This board closes a slim hall cabinet and serves as a shelf for keys, a lamp or a bag. Measure from the middle of its underside's front edge, in mm.

- It lies on two side panels, 18 thick, whose outer faces are 265 to the left and right. They run from 0 to 177 rearward.
- Each side's upper edge offers, 256 from the middle, 8 mm dowels at 24.5 and 120.5 rearward, which stand 10 proud, and cams for bolts at 80.5 and 152.5. The bolts have a 6 mm wood thread, 11 long.
- A 3 mm back panel is screwed to its rear edge, 85 to each side of the middle and 11 up, with 3 x 20 mm screws.
- Load: 150 N at mid-span.
- It is seen from above, touched daily and wiped with a damp cloth.
- 20,000 a year.

Lying over the sides, the board passes its load straight down, and the bolts only hold it in place. I make it from 22 mm MDF, sawn, routed and lacquered white. With 150 N in the middle of the 494 mm span, the stress is 1.3 MPa and the sag about 0.8 mm.

The thickness also lets the bolt holes go 12 mm deep from below and still leave 10 mm, so nothing shows on the upper face. The dowel holes are 11 mm deep, 1 mm more than the dowels need.

At 532 mm the board overhangs each side by 1 mm; cut flush, a side set slightly outward would stand proud. All four upper edges are rounded to 1.5 mm, which is kinder to hands and to the lacquer. A V line, 0.6 mm deep, runs from front to back 20 mm from each end.

The model, in CadQuery:

```python
"""Top."""

import cadquery as cq

depth = 180
opening = 494                            # between the sides
board, top_t, overhang = 18, 22, 1
edge_r = 1.5                             # round the upper face
line_in, line_depth = 20, 0.6            # the faint seam near each end of the top, cut as a V line
back_t = 3
bolt_pilot = 5
bolt_grip = 11
dowel_d = 8
dowel_grip = 10
top_cams = (-8, 64)
top_dowels = (-64, 32)
small_pilot = 2
back_screw_x = 85
back_pilot = 18
hands = (-1, 1)                          # left, right
side_d = depth - back_t
top_w = opening + 2 * (board + overhang)
side_x = (opening + board) / 2


def top_joints(across):
    return [(s * side_x, side_d / 2 + y) for s in hands for y in across]


top = (
    cq.Workplane("XY")
    .box(top_w, side_d, top_t, centered=(True, False, False))
    .faces(">Z").edges().fillet(edge_r)
    .copyWorkplane(cq.Workplane("XZ"))
    .pushPoints([(s * (top_w / 2 - line_in), top_t) for s in hands])
    .polygon(4, 2 * line_depth)
    .cutBlind(-side_d)
)

# Holes for the fittings
top = (
    top.copyWorkplane(cq.Workplane("XY"))
    .pushPoints(top_joints(top_cams)).circle(bolt_pilot / 2).cutBlind(bolt_grip + 1)
    .copyWorkplane(cq.Workplane("XY"))
    .pushPoints(top_joints(top_dowels)).circle(dowel_d / 2).cutBlind(dowel_grip + 1)
    .copyWorkplane(cq.Workplane("XZ", origin=(0, side_d, top_t / 2)))
    .pushPoints([(s * back_screw_x, 0) for s in hands]).circle(small_pilot / 2).cutBlind(back_pilot)
)

result = top
```
